This part closes the right side of a drone's pod between the rim of its lower tub and the wing above. From the wing's leading edge and the rim as datums, the opening runs 527 mm aft; the wing's underside is flat 56 mm above the rim and curves up another 14 mm over the foremost 100 mm. The wing ends 500 mm aft; behind it the pod's removable top comes down to 56.5 mm above the rim. The pod is about 105 mm in half width at the leading edge and 100 mm at the rear end, 6 mm plywood frames stand 9, 289 and 384 mm aft to be bonded to, and the tail fairing's lip reaches 16 mm under the rear end with an M3 insert 8 mm from that end and 30 mm up; it sees rain and airflow, and ten are needed a year.

The piece carries on the tub's smooth curve and bears little load, so I vacuum-form it in ABS from 2 mm sheet, 1.7 mm thick when formed. Seen from the side it is a shallow dish, so it lifts off its tool sideways.

The top edge is routed after forming, to the wing's underside and round the chin of the leading edge. I leave 0.3 mm there, because the wing must settle on its bolts and not on a thin plastic edge. Behind the rearmost frame the edge simply runs straight, so it also closes the short length aft of the wing.

The lower edge stays 0.09 mm off the seam for glue. The frames give the bond its real area. One 3.4 mm hole at the rear takes the tail fairing's screw.

CAD program (build123d, mm):

```python
"""Right wing seat. x points to the nose, y to the left and z up; the wing's leading edge lies at x = 165, the tub's rim at z = 330 and the pod's middle at y = 0."""

import math
from build123d import *

POD_SKIN = 1.7
GLUE = 0.1
SEAM = 0.09
CLEAR = {3: 3.4, 4: 4.5, 5: 5.5, 6: 6.6, 8: 9}
LIP = 16
WING_X, WING_Z = 30, 400
ROOT_CHORD = 500
SPAR_AT, CREST_AT, THICKNESS = 0.27, 0.3, 0.12  # shares of the chord
HALF = 14  # the wing's flat underside lies this far below its leading edge
WING_FOOT = WING_Z - HALF
CONTROL_CHORD = 105
NOSE_R = 13
EDGE_R = 0.9
POD_SEAM = 330
POD = [(-725, 59, 322, 385, 440, 0.68), (-620, 76, 280, 360, 451, 0.68), (-480, 92, 244, 336, 458, 0.68), (-400, 98, 230, POD_SEAM, 461, 0.68),
       (-150, 105, 213, POD_SEAM, 465, 0.68), (100, 105, 210, POD_SEAM, 465, 0.68), (400, 103, 209, POD_SEAM, 448, 0.68),
       (600, 99, 208, POD_SEAM, 434, 0.66), (750, 94, 211, POD_SEAM, 420, 0.64), (815, 91, 213, 320, 410, 0.61), (858, 86, 217, 307, 397, 0.57)]
TUB_FROM = -362
TAIL_SCREWS = [(TUB_FROM + LIP / 2, side, up, 0.12) for side in (-1, 1) for up in (-1, 1)]
WING_NOSE_X = WING_X + SPAR_AT * ROOT_CHORD
SEAT_GAP = 0.3
BULKHEAD_XS = (-225, 246)
FAR = 4000


def block(xs, ys, zs):
    return Solid.make_box(xs[1] - xs[0], ys[1] - ys[0], zs[1] - zs[0], Plane((xs[0], ys[0], zs[0])))


def rod(diameter, start, end):
    way = Vector(end) - Vector(start)
    return Solid.make_cylinder(diameter / 2, way.length, Plane(start, z_dir=way))


def closed(*edges):
    """A wire through the edges in turn, with straight lines across the gaps."""
    gaps = [(a @ 1, b @ 0) for a, b in zip(edges, edges[1:] + edges[:1])]
    return Wire([e for edge, (a, b) in zip(edges, gaps) for e in [edge] + ([Edge.make_line(a, b)] if (a - b).length > 1e-4 else [])])


def backwards(edges):
    return [edge.reversed(reconstruct=True) for edge in edges[::-1]]


def between(rows, x):
    """The row at x, on smooth curves that pass through the given rows and never overshoot them."""
    k = min(max(sum(row[0] <= x for row in rows) - 1, 0), len(rows) - 2)
    rates = [[(v - u) / (b[0] - a[0]) for u, v in zip(a, b)] for a, b in zip(rows, rows[1:])]
    slopes = [rates[0], *([2 * p * q / (p + q) if p * q > 0 else 0 for p, q in zip(a, b)] for a, b in zip(rates, rates[1:])), rates[-1]]
    step = rows[k + 1][0] - rows[k][0]
    t = (x - rows[k][0]) / step
    return [(1 + 2 * t) * (1 - t) ** 2 * a + t * (1 - t) ** 2 * step * p + t * t * (3 - 2 * t) * b + t * t * (t - 1) * step * q
            for a, b, p, q in zip(rows[k], rows[k + 1], slopes[k], slopes[k + 1])]


def bezier(poles, t):
    while len(poles) > 1:
        poles = [a + (b - a) * t for a, b in zip(poles, poles[1:])]
    return poles[0]


def quadrant(rows, x, side, up, inset=0):
    """Poles of a quarter of a body's section, from its widest line (with 2 degrees of draft) to its crown (up = 1) or belly (-1)."""
    row, ahead = between(rows, x), between(rows, x + 0.5)
    half, low, mid, high = (row[i] + way * inset * math.hypot(1, 2 * (ahead[i] - row[i])) for i, way in ((1, -1), (2, 1), (3, 0), (4, -1)))
    rise, full = (high if up > 0 else low) - mid, row[5] + inset * (row[5] - 0.55) / half
    return [Vector(x, side * half, mid), Vector(x, side * (half - 0.035 * abs(rise) * full), mid + rise * full), Vector(x, side * half * full, mid + rise), Vector(x, 0, mid + rise)]


def stations(start, end):
    count = min(max(round(abs(end - start) / 14), 2), 24)
    return [start + (end - start) * k / count for k in range(count + 1)]


def half_shell(rows, start, end, half, wall, inset=0):
    """The wall of a body above or below its widest line."""
    arch = lambda x, depth: [Edge.make_bezier(*quadrant(rows, x, side, half, depth)[::side]) for side in (1, -1)]
    return Solid.make_loft([closed(*arch(x, inset), *backwards(arch(x, inset + wall))) for x in stations(start, end)])


def on_hull(rows, x, side, up, t, depth=0):
    """A place on a body's skin, t of the way round a quadrant, with z pointing out."""
    point = lambda x, t: bezier(quadrant(rows, x, side, up), t)
    along = point(x + 0.5, t) - point(x - 0.5, t)
    out = (point(x, t + 0.001) - point(x, t - 0.001)).cross(along).normalized() * side * up
    return Plane(point(x, t) - out * depth, along, out).location


def through_hull(rows, spots, diameter, start=-2, end=4):
    """Pins square to a body's skin, from one depth below it to another."""
    return [on_hull(rows, *spot) * rod(diameter, (0, 0, -start), (0, 0, -end)) for spot in spots]


def inset_curve(poles, inset, rake=0):
    """A Bezier curve in a plane of constant y, moved to its left by inset; further where a raked edge cuts the wall aslant."""
    points, rates = [], [b - a for a, b in zip(poles, poles[1:])]
    for k in range(17):
        t = (k / 16) ** 1.5
        way = bezier(rates, t).normalized()
        left = Vector(-way.Z, 0, way.X * (k > 0 or abs(way.Z) < 0.5)).normalized()
        points.append(bezier(poles, t) + Vector(left.X * (1 + rake * rake), 0, left.Z) * inset / math.hypot(1, rake * left.X))
    return Edge.make_spline(points, parameters=list(range(17)))


def hinge_x(chord):
    return CONTROL_CHORD - (1 - SPAR_AT) * chord


def foil_poles(chord, y):
    """The flat-bottomed wing section as three curves: upper nose, back (to the hinge line) and lower nose."""
    nose, crest, top, rear = SPAR_AT * chord, (SPAR_AT - CREST_AT) * chord, THICKNESS * chord - HALF, hinge_x(chord)
    run, end = (crest - rear) / 3, NOSE_R - 0.5
    curves = ([(nose, 0), (nose - 1, 0.5 * top), (nose - 0.13 * chord, top), (crest, top)],
              [(crest, top), (crest - run, top), (rear + run, end + 0.56 * (top - end)), (rear, end)],
              [(nose, 0), (nose - 0.5, -0.75 * HALF), (nose - 0.06 * chord, -HALF), (nose - 0.2 * chord, -HALF)])
    return [[Vector(x, y, z) for x, z in curve] for curve in curves]


def foil_side(chord, y, up, inset=0):
    """The upper or lower side of the wing's section, from the leading edge to the hinge line."""
    nose, back, chin = foil_poles(chord, y)
    if up > 0:
        return [inset_curve(nose, inset), inset_curve(back, inset)]
    chin = inset_curve(chin, -inset)
    return [chin, Edge.make_line(chin @ 1, (hinge_x(chord), y, inset - HALF))]


def wing_room(gap=GLUE):
    """The room that a fairing leaves for the centre wing, trailing edge included, in the aircraft's coordinates."""
    tail = hinge_x(ROOT_CHORD) - CONTROL_CHORD - gap
    edge = Edge.make_line((tail, -200, 2 * EDGE_R + gap - HALF), (tail, -200, -gap - HALF))
    section = closed(*foil_side(ROOT_CHORD, -200, 1, -gap), edge, *backwards(foil_side(ROOT_CHORD, -200, -1, -gap)[:1]))
    return Pos(WING_X, 0, WING_Z) * Solid.extrude(Face(section), (0, 400, 0))


def make_left_wing_seat():
    """The pod's side between the tub and the wing."""
    with BuildPart() as part:
        add(half_shell(POD, TUB_FROM + GLUE, WING_NOSE_X, 1, POD_SKIN))
        add(block((TUB_FROM, WING_NOSE_X), (0, 200), (POD_SEAM + SEAM, WING_Z)), mode=Mode.INTERSECT)
        add([wing_room(SEAT_GAP), block((TUB_FROM, BULKHEAD_XS[0]), (0, 200), (WING_FOOT - SEAT_GAP, FAR))], mode=Mode.SUBTRACT)
        add(through_hull(POD, TAIL_SCREWS[-1:], CLEAR[3]), mode=Mode.SUBTRACT)
    return part.part


left = make_left_wing_seat()

with BuildPart() as part:
    add(mirror(left, Plane.XZ, mode=Mode.PRIVATE))

result = part.part
```
